This is the last link of a jib arm. A rope and air tubes run inside it. Sizes are from the elbow's axis and the arm's centre line.

- Joint pads, 100 wide, are welded on from 70 to 185, 50 above and below centre. The neighbour's sheaves swing out to 71.
- Rope sheave, 86 across and 16 wide: 10 mm axle at 960, 22 below centre. The 4 mm rope drops at 1,000. Second 10 mm axle: 992, 16 above.
- An 8 mm bar crosses at 95, 10 below.
- A hose bundle leaves downwards at 770; its grommet needs a 40 mm hole.
- M5 screws: both sides at 897 and 1,008, 30 above and below; underneath at 956, 29 to each side; left side only, seen from the elbow, at 845, 34 below.
- A bent sheet cover closes the tip and keeps both axles in. Its bends start at 1,021, and the tube may go no further.
- Load: 540 N at 1,000.
- 80 a year, indoors.

The pads fix the outside at 100 mm, so a standard 100 x 5 square tube in S235 fits. Strength is no concern: 540 N x 815 mm gives 8 MPa at the pads' end. The 5 mm wall is there for the M5 threads, which get six pitches in it and need no nuts inside.

The tube is sawn to run from 75, clear of the neighbour's sheaves, to 1,021.

At the tip the sheave is bigger than the room below its axle and stands 15 mm out of the underside. A slot of 100 x 24 mm lets it through, with 4 mm on each side. The slot ends at 1,012, so the rope also drops through it with 10 mm to spare.

Both axle holes go through the two walls in line, drilled to 10.05 mm in a jig, so the sheave stands square to the rope. The cross bar's holes are 8.2 mm.

The part in CadQuery (millimetres):

```python
"""Outer arm tube."""

import math
import cadquery as cq

OUTER = 1000
ROPE_D = 4
PILOT_PLAY = 0.05  # added to the axles' holes
TUBE_W, TUBE_WALL, TUBE_R = 100, 5, 10  # all three links
HALF = TUBE_W / 2
TUBE_FROM = 75  # the arms' tubes end clear of the sheaves
CROSS_BAR_D, CROSS_BAR_IN, CROSS_BAR_Z = 8, 20, -10  # bars across the tubes' ends keep the conduit down, away from the rope
SHEAVE_BEARING = (10, 30, 9, 16.4)  # 6200: bore, outside, width, inner ring
SHEAVE_DEPTH = 3
TIP_PITCH_R, TIP_Z = 40, -22
TIP_X, TIP_D = OUTER - TIP_PITCH_R, 2 * (TIP_PITCH_R - ROPE_D / 2 + SHEAVE_DEPTH + 2)
KEEPER_R, KEEPER_ANGLE = TIP_D / 2 + 1.5 + SHEAVE_BEARING[0] / 2, 50  # a second axle keeps the rope on the sheave
OUTER_END, TIP_SLOT_X, TIP_SLOT_L, TIP_SLOT_W = 1021, 962, 100, 24
COVER_SCREWS = [(x, z) for x in (897, 1008) for z in (-30, 30)]
STRAP_X = 956
STRAP_SCREW_Y = 29
BUNDLE_X = 770
BUNDLE_HOLE = 40
REEL_EYE = (845, -34)


def polar(radius, angle):
    return radius * math.cos(math.radians(angle)), radius * math.sin(math.radians(angle))


def square_bar(width, radius):
    return (
        cq.Workplane("YZ", origin=(TUBE_FROM, 0, 0))
        .rect(width, width)
        .extrude(OUTER_END - TUBE_FROM)
        .edges("|X")
        .fillet(radius)
    )


def cross_holes(points, diameter):
    return cq.Workplane("XZ").pushPoints(points).circle(diameter / 2).extrude(TUBE_W, both=True)


OUTER_BARS = [TUBE_FROM + CROSS_BAR_IN]
CROSS_BAR_HOLE = CROSS_BAR_D + 0.2
TIP_AXLES = [(TIP_X + x, TIP_Z + z) for x, z in ((0, 0), polar(KEEPER_R, KEEPER_ANGLE))]
STRAP_SCREWS = [(STRAP_X, y) for y in (-STRAP_SCREW_Y, STRAP_SCREW_Y)]

tube = square_bar(TUBE_W, TUBE_R).cut(square_bar(TUBE_W - 2 * TUBE_WALL, TUBE_R - TUBE_WALL))

tube = (
    tube
    .cut(cq.Workplane("XY").center(TIP_SLOT_X, 0).slot2D(TIP_SLOT_L, TIP_SLOT_W).extrude(-HALF))
    .cut(cq.Workplane("XY").center(BUNDLE_X, 0).circle(BUNDLE_HOLE / 2).extrude(-HALF))
    .cut(cq.Workplane("XY").pushPoints(STRAP_SCREWS).circle(5 / 2).extrude(-HALF))
)

tube = (
    tube
    .cut(cross_holes(TIP_AXLES, SHEAVE_BEARING[0] + PILOT_PLAY))
    .cut(cross_holes(COVER_SCREWS, 5))
    .cut(cross_holes([(x, CROSS_BAR_Z) for x in OUTER_BARS], CROSS_BAR_HOLE))
    .cut(cq.Workplane("XZ", origin=(0, HALF, 0)).center(*REEL_EYE).circle(5 / 2).extrude(TUBE_WALL))
)

result = tube
```
